Front shell of a round floor robot, 50,000 a year. Origin: disc centre, on the floor, y forward.

The robot (3.7 kg, 0.3 m/s) hits furniture with it. It then slides back 4 mm, or slides back 2 mm and rocks 1.4° either way about x 0, y 135. It continues the fixed rear wall, which has radius 170 at height 21, leans in 2°, tops out at 80.6 and begins at y −14.

- A spring pushes it forward at x ±62, heights 34 to 42, with up to 5 N.
- Switch levers wait at x ±73, y 143.6, heights 32 to 36.
- A deck nose at y 156, heights 74 to 76.6, ends the stroke.
- A strip with its top at 24.4 is screwed on from below, with 2.2 mm thread-forming screws that reach 5 mm into this part, at radius 165, at 4.6°, 34°, 52.5° and 79.5° from either side.
- A trim ring lies at height 76.6, radius 160 to 166.5.
- Dark panes with rounded ends stand, with at least 0.1 mm to spare all round, in openings of 42 by 16.5 in front, height 57; 15 by 30 at 9.5° on each side, height 49.

Stay within radius 175.

It takes knocks all its life, so I choose PC-ABS, injection moulded, with a leaning wall of 2.2 mm. The shell ends at about y −6. That leaves 8 mm to the rear wall, still 4 mm after a full straight stroke, and nearly 2 mm on the side to which it has rocked.

At the top a flange 2.4 mm thick runs in to radius 160. It stiffens the rim, seats the trim and meets the deck's nose after 4 mm, so the nose takes the blow and not the switches. Two upright ribs at x ±72 end just at the levers and push them back.

A bead 5 mm high at radius 171 touches furniture first and hides most of the mould's parting line. Eight bosses at the lower edge take the strip's screws; the mould reaches them through openings in the flange. The three window openings cannot be pulled upward, so three slides form them, and the side slides also form the wall's ends. A step 0.5 mm deep frames the front window.

The part in build123d (millimetres):

```python
"""Bumper."""

import math
from functools import cache
from build123d import *

BODY_R, SKIRT_Z, RIM_Z, LEAN = 170, 21, 80.6, 2
GAP_FRONT_Y = -6
TRIM_R, TRIM_OUT_R = 160, 166.5
TRIM_GATE = (164.5, 1.6, 0.6)  # the gate under each arc of the trim; radius and depth of the dimple that takes its vestige
BEAD_Z, BEAD_TOP, BEAD_R, BEAD_ANGLE = 29.5, 34.5, 171, 21
WINDOW, WINDOW_Z = (42, 16.5), 57
SIDE_WINDOW, SIDE_WINDOW_Z, SIDE_WINDOW_ANGLE = (15, 30), 49, 9.5
WINDOW_RIM, TRIM_CAP = (0.8, 0.5), 2  # width and depth of the step round the front window
STRIP_TOP = 24.4
STRIP_SCREW_R = 165
STRIP_SCREW_ANGLES = (4.6, 34, 52.5, 79.5)
WALL = 2.2
DRAFT = 1
TALL_DRAFT = 0.6
SHUT_OFF = 3.5  # the lean of edges along which the halves of a mould shut on each other
ROOT_R = 1
SMALL_PILOT = 1.7
DECK_Z = 74
DECK_TOP = 76.6
BUMP_RIB = (72, 143.5)
BUMP_SWITCH_Z = 31


def wall_r(z):
    """Radius of the leaning outer wall at a height."""
    return BODY_R - (z - SKIRT_Z) * math.tan(math.radians(LEAN))


def polar(r, angle, about=(0, 0)):
    return (about[0] + r * math.cos(math.radians(angle)), about[1] + r * math.sin(math.radians(angle)))


def bearing_of(a, b):
    return math.degrees(math.atan2(b[1] - a[1], b[0] - a[0]))


def both(*spots):
    """Each spot and its mirror image."""
    return [(s * x, *rest) for x, *rest in spots for s in (1, -1)]


def outline(*corners, r=0):
    """A polygon with corners of radius r; a third number gives a corner its own radius."""
    points = [c[:2] for c in corners]
    if sum(a[0] * b[1] - a[1] * b[0] for a, b in zip(points, points[1:] + points[:1])) < 0:
        points.reverse()
    with BuildSketch(mode=Mode.PRIVATE) as s:
        Polygon(*points, align=None)
        for x, y, *own in corners:
            if radius := own[0] if own else r:
                fillet(s.vertices().sort_by_distance((x, y, 0))[0], radius)
    return s.face()


def rect(x0, x1, y0, y1, r=0):
    with BuildSketch(mode=Mode.PRIVATE) as s:
        with Locations(((x0 + x1) / 2, (y0 + y1) / 2)):
            RectangleRounded(abs(x1 - x0), abs(y1 - y0), r) if r else Rectangle(abs(x1 - x0), abs(y1 - y0))
    return s.face()


def disc(r, at=(0, 0)):
    with BuildSketch(mode=Mode.PRIVATE) as s:
        with Locations(tuple(at[:2])):
            Circle(r)
    return s.face()


def hull(*circles):
    """The taut outline round circles (x, y, r), listed anticlockwise."""
    normals = [bearing_of(a, b) - math.degrees(math.acos((a[2] - b[2]) / math.dist(a[:2], b[:2]))) for a, b in zip(circles, circles[1:] + circles[:1])]
    with BuildSketch(mode=Mode.PRIVATE) as s:
        with BuildLine():
            for k, c in enumerate(circles):
                come, go, following = normals[k - 1], normals[k], circles[(k + 1) % len(circles)]
                ThreePointArc(polar(c[2], come, c), polar(c[2], come + (go - come) % 360 / 2, c), polar(c[2], go, c))
                Line(polar(c[2], go, c), polar(following[2], go, following))
        make_face()
    return s.face()


def link(a, b, r):
    return hull((*a, r), (*b, r))


def stadium(size, at=(0, 0), grow=0):
    r = min(size) / 2
    dx, dy = size[0] / 2 - r, size[1] / 2 - r
    return link((at[0] - dx, at[1] - dy), (at[0] + dx, at[1] + dy), r + grow)


def prism(sketch, z0, z1, taper=0):
    """A sketch at z0 extruded to z1, where its draft has made it narrower."""
    solid = Solid.extrude(sketch.moved(Pos(0, 0, z0)), (0, 0, z1 - z0))
    if taper:
        sides = [f for f in solid.faces() if abs(f.normal_at().Z) < 0.5]
        solid = solid.draft(sides, Plane((0, 0, z0), z_dir=(0, 0, z1 - z0)), taper)
    return solid


SIDEWAYS, ENDWAYS = Location(Plane.YZ), Location(Plane.XZ)


def across(sketch, x0, x1, taper=0):
    return prism(sketch, x0, x1, taper).moved(SIDEWAYS)


def along(sketch, y0, y1, taper=0):
    return prism(sketch, -y0, -y1, taper).moved(ENDWAYS)


def spun(*section, arc=360, start=0):
    """A section (radius, height), or a sketch of it, revolved about Z."""
    sketch = section[0] if len(section) == 1 else outline(*section)
    return Solid.revolve(sketch.moved(ENDWAYS), arc, Axis.Z).moved(Rot(0, 0, start))


def pad(sketches, z0, z1, taper=DRAFT, mode=Mode.ADD):
    add([prism(s, z0, z1, taper) for s in (sketches if isinstance(sketches, list) else [sketches])], mode=mode)


def pocket(sketches, z0, z1, taper=DRAFT):
    pad(sketches, z0, z1, taper, Mode.SUBTRACT)


def cut(*solids):
    add(list(solids), mode=Mode.SUBTRACT)


def core_pins(spots, d, mouth, end, taper=TALL_DRAFT):
    """What cores holes with a lead-in at their mouth; d holds half way down."""
    way, lean = math.copysign(1, end - mouth), abs(end - mouth) / 2 * math.tan(math.radians(taper))
    pin = spun((0, mouth - way * 0.01), (d / 2 + 0.3, mouth - way * 0.01), (d / 2 + lean, mouth + way * 0.4), (d / 2 - lean, end), (0, end))
    return [pin.moved(Pos(x, y, 0)) for x, y, *_ in spots]


def pilots(spots, d, mouth, end):
    cut(*core_pins(spots, d, mouth, end))


def corners_of(room):
    """The edges at which the faces of a room meet at more than 40 degrees."""
    normals = {}
    for face in room.faces():
        for edge in face.edges():
            normals.setdefault(edge, []).append(face.normal_at(edge @ 0.5))
    return [edge for edge, (a, *others) in normals.items() if others and a.get_angle(others[0]) > 40]


STRIP_SCREWS = both(*(polar(STRIP_SCREW_R, a) for a in STRIP_SCREW_ANGLES))


def rim_section(z0):
    """The leaning wall from z0 up, with its top edge and the seat of the trim."""
    return [(wall_r(z0), z0), (wall_r(RIM_Z), RIM_Z, 0.9), (TRIM_OUT_R + 0.1, RIM_Z), (TRIM_OUT_R, DECK_TOP)]


def cone(r_less, z0=0, z1=90):
    """All that lies so far inside the outer wall."""
    return spun((0, z0), (wall_r(z0) - r_less, z0), (wall_r(z1) - r_less, z1), (0, z1))


def front_half(less=0):
    y = GAP_FRONT_Y + less
    return across(outline((200, 0), (y + 0.3, 0), (y, BEAD_Z), (y + 0.65, 90), (200, 90)), -200, 200)


TRIM_TOP = ((TRIM_OUT_R - 0.6, RIM_Z), (TRIM_R + 3.7, 78.3, 3), (TRIM_R + 0.05, 77.9), (TRIM_R, DECK_TOP))


def boss_window(angle, grow=0):
    """The room over a screw boss of the bumper, which the mould reaches through the flange."""
    top, floor = DECK_TOP + 1, STRIP_TOP + 7 - grow
    flanks = prism(rect(155, 180, -BOSS_RIB, BOSS_RIB), top, floor, SHUT_OFF)
    return (flanks & prism(rect(150, wall_r(DECK_Z) - WALL - 0.2 + grow, -20, 20), top, floor, 0.5)).moved(Rot(0, 0, angle))


BOSS_RIB = 5.7  # half width, at its top, of the rib that runs down to a boss
BOSS_ANGLES = [a for angle in STRIP_SCREW_ANGLES for a in (angle, 180 - angle)]
SIDE_WINDOW_AT = (polar(wall_r(SIDE_WINDOW_Z) - WALL + 0.3, SIDE_WINDOW_ANGLE)[1], SIDE_WINDOW_Z)


def striker(x, y):
    """A rib of the bumper, with the strip of wall into which it is filleted."""
    top, foot = DECK_Z + 0.2, BUMP_SWITCH_Z + 0.5
    wall = prism(rect(x - 5, x + 5, y - 5, 175), top, foot) - cone(WALL - 0.05)
    rib = ((prism(rect(x - 1.1, x + 1.1, y - 0.3, 175), top, foot, 0.5) + wall) & cone(1)).solid()
    return rib.fillet(1.2 * ROOT_R, [e for e in corners_of(rib) if e.length > 40 and abs((e @ 0.5).X - x) < 2 and (e @ 0.5).Y > y + 1])


@cache
def make_bumper():
    with BuildPart() as p:
        add(spun((wall_r(BEAD_Z) - 0.1, STRIP_TOP), *rim_section(BEAD_Z), (TRIM_R, DECK_TOP), (TRIM_R, DECK_Z + 0.2), (wall_r(DECK_Z) - WALL, DECK_Z + 0.2, ROOT_R), (wall_r(STRIP_TOP) - WALL, STRIP_TOP), arc=200, start=-10))
        add(spun((TRIM_OUT_R + 0.5, DECK_TOP), (TRIM_OUT_R + 0.5, RIM_Z), *TRIM_TOP) - prism(rect(-200, 200, GAP_FRONT_Y + TRIM_CAP + 0.45, 200), RIM_Z + 1, DECK_Z, 0.5))  # caps at the ends of the trim
        add(front_half(), mode=Mode.INTERSECT)
        add(spun((BODY_R - 1, BEAD_Z), (BEAD_R, BEAD_Z), (BEAD_R - 0.1, BEAD_TOP, 1), (BODY_R - 1, BEAD_TOP), arc=180 - 2 * BEAD_ANGLE, start=BEAD_ANGLE))
        # Bosses for the strip; ribs that strike the switches
        column = prism(rect(STRIP_SCREW_R - BOSS_RIB, 180, -BOSS_RIB, BOSS_RIB, BOSS_RIB - 1), DECK_TOP + 1, STRIP_TOP, SHUT_OFF) & cone(1, 0, DECK_Z + 0.2)
        add([column.moved(Rot(0, 0, a)) for a in BOSS_ANGLES])
        cut(*(boss_window(a) for a in BOSS_ANGLES))
        pilots(STRIP_SCREWS, SMALL_PILOT, STRIP_TOP, STRIP_TOP + 5.8)
        add([striker(x, y) for x, y in both(BUMP_RIB)])
        pocket(disc(TRIM_GATE[1], (0, TRIM_GATE[0])), DECK_TOP, DECK_TOP - TRIM_GATE[2], 0)
        cut(along(stadium(WINDOW, (0, WINDOW_Z)), 160, 175), along(stadium(WINDOW, (0, WINDOW_Z), WINDOW_RIM[0]), 160, 175) - cone(WINDOW_RIM[1]))
        cut(*(across(stadium(SIDE_WINDOW, SIDE_WINDOW_AT), s * 155, s * 175) for s in (1, -1)))
    return p.part


result = make_bumper()
```
